- Drives the slewing ring of a grapple from an upright hydraulic motor.
- Ring: 75 inner teeth, module 6, 20 degrees, profile shift 0.35, at 180 mm centre distance.
- Datum: the pinion's lower face. The ring's teeth reach from 12 mm below it to 58 mm above.
- Motor shaft from above: 40 mm, key 12 × 8 × 70, shoulder at 110 mm, end at 28 mm, with an M12 thread for a screw and washer.
- A roller bearing, 65 mm bore and 18 mm wide, sits with its lower side at 76 mm, held by a 2.5 mm circlip.
- Only 10 mm is free below the datum.
- Ratio 5 to 1; up to 1,130 N m at 50 rpm, and about 1,600 N m when the halted head is pushed from outside; in grease.
- 120 a year.

Five to one against 75 teeth means 15 teeth. Unshifted, 15 teeth would be undercut; the shift of 0.35 prevents that and thickens their roots. The tooth force is at most 1,600/0.045 = 36 kN. The teeth are 60 mm wide, so they cover the ring's upper 58 mm.

16MnCr5 is turned, broached for the key and hobbed, then case-hardened for hard flanks on a tough core. Bore and bearing journal are ground afterwards, because hardening distorts them.

Above the teeth a 74 mm neck makes the bearing's shoulder at 76 mm, and a groove takes the circlip. Washer and screw head would need about 20 mm below the pinion, where only 10 are free. They go into a recess 52 mm wide and 26 mm deep, which still leaves 13.6 mm of steel under the tooth roots.

CAD program (build123d, mm):

```python
"""Pinion."""

from math import acos, cos, degrees, radians, sin, tan
from build123d import *

def polar(r, angle):
    return r * cos(radians(angle)), r * sin(radians(angle))


UP = (0, 0, 1)
EDGE = 2
MODULE = 6
PINION_TEETH = 15
SHIFT = 0.35
BACKLASH = 0.3
PRESSURE_ANGLE = 20
ROOT_EASE = 0.16
PINION_D = MODULE * (PINION_TEETH + 2 + 2 * SHIFT)
PINION_FACE = 60
PINION_NECK_D = 74
PINION_SHOULDER = 76
PINION_L = 110
PINION_RECESS_D, PINION_RECESS = 52, 26
SHAFT_D = 40
KEY_W = 12
KEYWAY_TO = 23.3
BEARING_BORE = 65
BEARING_W = 18
CIRCLIP_GROOVE_D = 62
CIRCLIP_T = 2.5


def half_section(points):
    """The face through (radius, height) points, to be revolved about Z."""
    return Face(Wire.make_polygon([(r, 0, z) for r, z in points]))


def groove(r, d, start, width):
    return [(r, start), (d / 2, start), (d / 2, start + width), (r, start + width)]


def gear_outline(teeth, inner_r, outer_r, thickness):
    """Involute teeth between two radii, the first on +X; thickness is taken on the pitch circle."""
    pitch_r = MODULE * teeth / 2
    base_r = pitch_r * cos(radians(PRESSURE_ANGLE))

    def involute(r):
        angle = acos(min(base_r / r, 1))
        return tan(angle) - angle

    def half_angle(r):
        if r >= base_r:
            return thickness / 2 / pitch_r + involute(pitch_r) - involute(r)
        swing = acos(min(inner_r / r, 1))  # below the base circle the flank is the path of the hob's corner
        return (thickness / 2 + (pitch_r - inner_r) * tan(radians(PRESSURE_ANGLE)) + r * sin(swing)) / pitch_r - swing + ROOT_EASE * (base_r - r) / r

    def flank(r, middle, side):
        return Vector(*polar(r, middle + side * degrees(half_angle(r))))

    radii = [inner_r + (outer_r - inner_r) * (k / 7) ** 2 for k in range(8)]
    edges, step = [], 360 / teeth
    for middle in (k * step for k in range(teeth)):
        edges += [Edge.make_spline([flank(r, middle, -1) for r in radii]),
                  Edge.make_three_point_arc(flank(outer_r, middle, -1), polar(outer_r, middle), flank(outer_r, middle, 1)),
                  Edge.make_spline([flank(r, middle, 1) for r in reversed(radii)]),
                  Edge.make_three_point_arc(flank(inner_r, middle, 1), polar(inner_r, middle + step / 2), flank(inner_r, middle + step, -1))]
    return Face(Wire(edges))


def tooth_thickness(backlash):
    return MODULE * (radians(90) + 2 * SHIFT * tan(radians(PRESSURE_ANGLE))) - backlash


JOURNAL_D = BEARING_BORE + 0.02  # m5
PINION_BLANK = [(PINION_RECESS_D / 2, 0), (PINION_D / 2 - EDGE, 0), (PINION_D / 2, EDGE), (PINION_D / 2, PINION_FACE), (PINION_NECK_D / 2, PINION_FACE),
                (PINION_NECK_D / 2, PINION_SHOULDER), (JOURNAL_D / 2, PINION_SHOULDER),
                *groove(JOURNAL_D / 2, CIRCLIP_GROOVE_D, PINION_SHOULDER + BEARING_W, CIRCLIP_T + 0.15),
                (JOURNAL_D / 2, PINION_L - 1), (JOURNAL_D / 2 - 1, PINION_L),
                (SHAFT_D / 2 + 1, PINION_L), (SHAFT_D / 2, PINION_L - 1), (SHAFT_D / 2, PINION_RECESS), (PINION_RECESS_D / 2, PINION_RECESS)]

with BuildPart() as pinion:
    revolve(half_section(PINION_BLANK), Axis.Z)
    teeth = gear_outline(PINION_TEETH, PINION_D / 2 - 2.25 * MODULE, PINION_D / 2 + 0.5, tooth_thickness(BACKLASH))
    extrude(teeth, amount=PINION_L, dir=UP, mode=Mode.INTERSECT)
    Box(KEYWAY_TO, KEY_W, PINION_L, align=(Align.MIN, Align.CENTER, Align.MIN), mode=Mode.SUBTRACT)

result = pinion.part
```
